Please design the front end of a 25 kg servo motor: it bolts the motor to the machine and holds the front bearing and shaft seal. 1,500 a year.

Measure from the mounting face, rearward positive. The machine has a 130 mm pilot bore, at least 4 deep, four M10 bolts on a 165 circle at the diagonals, and a pad 140 square. The motor's tubular housing starts at 16, bored 125, with eight M6 threads on a 142 circle, 15° either side of each diagonal. The bearing is 62 across and 16 wide, from 13 to 29; a plate screwed on from behind, with three M4 screws on a 69 circle, clamps it. The seal is 52 across and 7 wide, from 3.5. Windings begin at 36.

The bearing brings 1,790 N radially and 400 N axially; the motor reacts 58 Nm. Coolant splashes the front and must stay out.

A plate with a hub, a pilot and a spigot, 1,500 times a year, suits a gravity die in A356; cutting it from solid would turn much of the block into chips. The casting has 1.5° draft on its rim and 3 mm radii in its hollows. A recess in front and a ring pocket behind leave a 6 mm web round the hub.

Turning gives the pilot, the seats and a 125 spigot, 8 long, with an O-ring groove. Three cast pads in the recess give the chuck its grip. The bearing seat is 15.8 deep, so the 16 mm ring stands 0.2 proud and the plate really clamps it.

The M6 heads are sunk 8, which puts them 2 below the mounting face, and the pilot is scalloped round them. The three M4 holes run through to the front recess, so they need thread sealant. Three M8 threads and a plain 6.8 hole also sit on a 130 circle.

The part in CadQuery (millimetres):

```python
"""Front flange."""

import math
import cadquery as cq

DRAFT = 1.5
LEAD_IN = 0.5
SPIGOT_PLAY = 0.08
TAP_DRILL = {2.5: 2.05, 3: 2.5, 4: 3.3, 6: 5, 8: 6.8}
CLEARANCE = {2.5: 2.9, 3: 3.4, 4: 4.5, 6: 6.6}
GROOVE_W = 2.8
GROOVE_DEPTH = 1.5
FRAME, FLANGE_T, FLANGE_R = 140, 16, 10
PILOT_D, PILOT_H = 130, 3.5
BOLT_CIRCLE, BOLT_HOLE = 165, 11
RECESS_D, RECESS_FLOOR_D, RECESS_Z, CAST_R = 102, 97, 5.5, 3
JAW_PAD_D, JAW_PAD_W, JAW_PAD_Z = 97, 22, -2.5
TIE_CIRCLE = 142
TIE_M = 6
TIE_ANGLES = [corner + side for corner in (45, 135, 225, 315) for side in (-15, 15)]
TIE_SINK_D, TIE_SINK, TIE_SCALLOP_D = 12.5, 8, 18
JACK_M, JACK_ANGLES, JACK_THREAD, JACK_DRILLED, JACK_SCALLOP_D = 8, (45, 135, 225), 9, 13, 13
LOCATOR_ANGLE = 315
SEAL_D, SEAL_W, SEAL_Z, SEAL_BOSS_D, SEAL_BOSS_FOOT_D = 52, 7, 3.5, 56, 61
SEAL_STOP_D = 46
FRONT_BEARING, FRONT_BEARING_Z = (30, 62, 16), 13  # 6206
FRONT_BEARING_END = FRONT_BEARING_Z + FRONT_BEARING[2]
FRONT_HUB_END = FRONT_BEARING_END - 0.2  # the narrowest outer ring still stands proud, so that the retainer clamps it
FRONT_HUB_D, POCKET_D, POCKET_Z, POCKET_LEAN = 80, 113, 11.5, 1.5
SPIGOT_D, SPIGOT_L, SPIGOT_LEAD, GROOVE_AT = 125, 8, 1, 2.5
RETAINER_CIRCLE, RETAINER_M, RETAINER_SCREWS = 69, 4, 3
RETAINER_THREAD = 11


def polar(radius, angle):
    return (radius * math.cos(math.radians(angle)), radius * math.sin(math.radians(angle)))


def around(radius, angles):
    return [polar(radius, angle) for angle in angles]


def half_section(*corners):
    """Sketch of a turned piece from corners (diameter, z); a third number chamfers that corner, a negative one rounds it."""
    points = [(d / 2, z) for d, z, *_ in corners]
    sketch = cq.Sketch().polygon(points + points[:1])
    for d, z, size in (corner for corner in corners if len(corner) == 3):
        sketch = sketch.reset().vertices(cq.selectors.NearestToPointSelector((d / 2, z, 0)))
        if size > 0:
            sketch = sketch.chamfer(size)
        else:
            sketch = sketch.fillet(-size)
    return sketch.reset()


def o_ring_groove(d, start, end):
    return [(d, start), (d - 2 * GROOVE_DEPTH, start), (d - 2 * GROOVE_DEPTH, end), (d, end)]


FLANGE_SPIGOT_END = FLANGE_T + SPIGOT_L
FLANGE_RECESS = [(RECESS_FLOOR_D, RECESS_Z, -CAST_R), (SEAL_BOSS_FOOT_D, RECESS_Z, -CAST_R)]
FLANGE_POCKET = [(FRONT_HUB_D + POCKET_LEAN, POCKET_Z, -CAST_R), (POCKET_D - POCKET_LEAN, POCKET_Z, -CAST_R)]


def jaw_pads():
    """Three cast pads in the recess, on which the chuck grips."""
    height = RECESS_Z - JAW_PAD_Z + 1
    return (
        cq.Workplane("XY", origin=(0, 0, RECESS_Z + 1))
        .polarArray(RECESS_D / 2, 60, 360, 3)
        .rect(RECESS_D - JAW_PAD_D + 6, JAW_PAD_W)
        .extrude(-height, taper=2 * DRAFT)
        .cut(cq.Solid.makeCone(JAW_PAD_D / 2 + 1, JAW_PAD_D / 2 + 0.5, height, cq.Vector(0, 0, JAW_PAD_Z)))
    )


pads = jaw_pads()
spigot = SPIGOT_D - SPIGOT_PLAY
turned = (
    cq.Workplane("XZ")
    .placeSketch(half_section(
        (PILOT_D, FLANGE_T), (PILOT_D, -PILOT_H, LEAD_IN), (RECESS_D, -PILOT_H), *FLANGE_RECESS, (SEAL_BOSS_D, SEAL_Z),
        (SEAL_D, SEAL_Z, LEAD_IN), (SEAL_D, SEAL_Z + SEAL_W), (SEAL_STOP_D, SEAL_Z + SEAL_W), (SEAL_STOP_D, FRONT_BEARING_Z),
        (FRONT_BEARING[1], FRONT_BEARING_Z), (FRONT_BEARING[1], FRONT_HUB_END, LEAD_IN), (FRONT_HUB_D, FRONT_HUB_END), *FLANGE_POCKET,
        (POCKET_D, FLANGE_SPIGOT_END), (spigot, FLANGE_SPIGOT_END, SPIGOT_LEAD),
        *o_ring_groove(spigot, FLANGE_T + GROOVE_AT + GROOVE_W, FLANGE_T + GROOVE_AT), (spigot, FLANGE_T)))
    .revolve(360, (0, 0, 0), (0, 1, 0))
)
ties = around(TIE_CIRCLE / 2, TIE_ANGLES)
jacks = around(PILOT_D / 2, JACK_ANGLES)
jacks_and_locator = around(PILOT_D / 2, (*JACK_ANGLES, LOCATOR_ANGLE))

flange = (
    cq.Workplane("XY")
    .placeSketch(cq.Sketch().rect(FRAME, FRAME).vertices().fillet(FLANGE_R).reset())
    .extrude(FLANGE_T, taper=DRAFT)
    .cut(cq.Workplane("XY").circle(POCKET_D / 2 + 1).extrude(FLANGE_T))
    .union(turned)
    .union(pads)
    .pushPoints(ties).circle(TIE_SCALLOP_D / 2).cutBlind(-PILOT_H)
    .pushPoints(ties).circle(TIE_SINK_D / 2).cutBlind(TIE_SINK)
    .pushPoints(jacks_and_locator).circle(JACK_SCALLOP_D / 2).cutBlind(-PILOT_H)
    .pushPoints(jacks_and_locator).circle(TAP_DRILL[JACK_M] / 2).cutBlind(JACK_DRILLED)
    .pushPoints(jacks).circle(JACK_M / 2).cutBlind(JACK_THREAD)
)
flange = (
    flange.copyWorkplane(cq.Workplane("XY", origin=(0, 0, FLANGE_T)))
    .polarArray(BOLT_CIRCLE / 2, 45, 360, 4).hole(BOLT_HOLE)
    .pushPoints(ties).hole(CLEARANCE[TIE_M])
)
flange = (
    flange.copyWorkplane(cq.Workplane("XY", origin=(0, 0, FRONT_HUB_END)))
    .polarArray(RETAINER_CIRCLE / 2, 0, 360, RETAINER_SCREWS)
    .cboreHole(TAP_DRILL[RETAINER_M], RETAINER_M, RETAINER_THREAD, FRONT_HUB_END)
)

result = flange
```
